A gas meter's probe has to be lifted out every year and go back at the same depth and angle; design the seat that it stands on. Heights count from the pipe's axis, angles from its left side looking downstream, turning towards upstream. The seat joins a stainless tube 57 mm outside, over a 19 mm hole. The probe is 18.8 mm across, and the underside of its 43 mm flange comes to rest at 61 mm. That flange has four 4.5 mm holes at 0, 90, 180 and 270° on a 35 mm circle, and on the same circle at 45° a hole 3.2 mm across and 4.5 mm deep for location. The seal is an O-ring 21 x 2. Dry gas reaches 200 °C, and the test pressure is 24 bar. Yearly need: 3,000.

It is welded to a stainless tube and sees hot gas, so I turn it from 304 bar and mill the saddle and holes. The top is 43 mm across like the probe's flange, and the two meet metal to metal. A recess 25.2 mm across and 1.6 mm deep therefore always squeezes the 2 mm cord by 20%.

At 24 bar the recess sees 499 mm² x 2.4 = 1.2 kN, or 300 N for each of four M4 screws. Their threads are 9 mm deep in blind holes, so they open no leak path. A 3 mm dowel hole at 45°, 6 mm deep, lets the probe seat one way only.

The foot is 34 mm across: its saddle weld climbs 37° round the tube, where a 43 mm foot would climb 49°. Above it the body narrows to about 28 mm, rounded at R4, which still leaves a 4.7 mm wall round the 19 mm bore.

CAD program (CadQuery, mm):

```python
"""Probe boss."""

from math import cos, radians, sin
import cadquery as cq

TUBE_D = 57
BOSS_D, BOSS_TOP, BOSS_SHOULDER = 43, 61, 46
WAIST_D, WAIST_Z, WAIST_R = 26, 33.5, 4
FOOT_D, FOOT_Z = 34, 22
SEAM = 0.8
PORT_D, PORT_SEAL_D = 19, 25.2
SEAL_DEPTH = 1.6
PROBE_CIRCLE = 35
PROBE_SCREWS = 4
PROBE_TAP = (4, 9, 11)  # thread, its depth, depth of the drill
DOWEL_D = 3
DOWEL_SUNK = 6
COARSE = {3: 0.5, 4: 0.7, 6: 1}


def polar(radius, angle):
    return radius * cos(radians(angle)), radius * sin(radians(angle))


def circle_of(radius, count, first=0):
    return [polar(radius, first + 360 * k / count) for k in range(count)]


PROBE_PLACES = circle_of(PROBE_CIRCLE / 2, PROBE_SCREWS)
DOWEL_PLACE = polar(PROBE_CIRCLE / 2, 45)

seat = BOSS_TOP - SEAL_DEPTH
boss = (
    cq.Workplane("XZ")
    .polyline([
        (PORT_D / 2, FOOT_Z),
        (FOOT_D / 2, FOOT_Z),
        (FOOT_D / 2, TUBE_D / 2 + 1),
        (WAIST_D / 2, WAIST_Z),
        (BOSS_D / 2, BOSS_SHOULDER),
        (BOSS_D / 2, BOSS_TOP - SEAM),
        (BOSS_D / 2 - SEAM, BOSS_TOP),
        (PORT_SEAL_D / 2, BOSS_TOP),
        (PORT_SEAL_D / 2, seat),
        (PORT_D / 2, seat),
    ])
    .close()
    .revolve(360, (0, 0, 0), (0, 1, 0))
    .edges()
    .filter(lambda e: abs(e.Center().z - WAIST_Z) < 0.01)
    .fillet(WAIST_R)
)

# saddle
boss = boss.cut(cq.Workplane("XZ").circle(TUBE_D / 2).extrude(BOSS_D / 2, both=True))

thread, thread_depth, drill_depth = PROBE_TAP
boss = (
    boss.faces(">Z")
    .workplane(origin=(0, 0, BOSS_TOP))
    .pushPoints(PROBE_PLACES)
    .cboreHole(thread - COARSE[thread], thread, thread_depth, drill_depth)
    .faces(">Z")
    .workplane(origin=(0, 0, BOSS_TOP))
    .pushPoints([DOWEL_PLACE])
    .hole(DOWEL_D, DOWEL_SUNK)
)

result = boss
```
